A motor-driven cam, 30 mm across and 2.5 mm off its shaft's axis, shakes a 2.3 kg pad at up to 1,900 rpm, and this part must balance the cam's own 0.57 kg and between half and two thirds of the pad. It sits on the cam between two arms 84 mm apart, with a sheet floor 66 mm below the shaft's axis and a guard to fit above that floor, and the cam has a radial M6 thread on its thrown side. The vibrator is mounted in a hospital bed, where what is left unbalanced is felt in the frame; one goes into each of 120 beds a year.

Balancing needs mass far from the axis on one side only, so the piece is a half disc of 42 mm radius with a flat-ended hub, 44 mm wide, on the other side. Steel S235, 20 mm thick, makes it compact enough to swing within about 42 mm of the shaft's axis, which leaves room for the guard.

It weighs 0.47 kg and has about 5.1 kg·mm of unbalance about the shaft. The cam and its bearing rings use up 1.6. The remaining 3.5 kg·mm balances 1.4 kg at 2.5 mm, or 60 % of the pad.

The outline is laser cut and the 30 mm bore is finished on the mill, for a close fit on the cam. At full speed the weight pulls outward with about 200 N, which draws the hub against the cam. The M6 screw through the hub's flat end therefore carries little and only keeps the weight opposite the throw.

The part in FreeCAD (millimetres):

```python
"""Counterweight. The origin lies on the cam's axis, and the throw points to +y: the shaft's axis is at y = -2.5."""

import math

import FreeCAD as App
import Part
from FreeCAD import Vector

WEIGHT_R = 42
WEIGHT_T = 20
CLEARANCE = {3: 3.4, 4: 4.5, 5: 5.5, 6: 6.6, 8: 9, 10: 11, 16: 17.5}
Y = Vector(0, 1, 0)
Z = Vector(0, 0, 1)


def clear(m, start, way, depth):
    """A clearance hole for an M m screw."""
    return Part.makeCylinder(CLEARANCE[m] / 2, depth, Vector(*start), way)


CAM_D = 30
WEIGHT_HUB = 22
HUB_FILLET = 10


def weight_blank():
    flat = WEIGHT_HUB - HUB_FILLET
    mid = flat + HUB_FILLET * math.sqrt(0.5)
    left = Vector(-WEIGHT_R, 0, 0)
    right = Vector(WEIGHT_R, 0, 0)
    hub = [
        Vector(WEIGHT_HUB, 0, 0),
        Vector(WEIGHT_HUB, flat, 0),
        Vector(flat, WEIGHT_HUB, 0),
        Vector(-flat, WEIGHT_HUB, 0),
        Vector(-WEIGHT_HUB, flat, 0),
        Vector(-WEIGHT_HUB, 0, 0),
    ]
    edges = [
        Part.Arc(left, Vector(0, -WEIGHT_R, 0), right),
        Part.LineSegment(right, hub[0]),
        Part.LineSegment(hub[0], hub[1]),
        Part.Arc(hub[1], Vector(mid, mid, 0), hub[2]),
        Part.LineSegment(hub[2], hub[3]),
        Part.Arc(hub[3], Vector(-mid, mid, 0), hub[4]),
        Part.LineSegment(hub[4], hub[5]),
        Part.LineSegment(hub[5], left),
    ]
    return Part.Face(Part.Wire([e.toShape() for e in edges]))


weight = weight_blank().extrude(Z * WEIGHT_T)
weight = weight.cut(Part.makeCylinder(CAM_D / 2, WEIGHT_T))
weight = weight.cut(clear(6, (0, WEIGHT_HUB, WEIGHT_T / 2), -Y, WEIGHT_HUB - 10))

result = weight
Part.show(result)
```
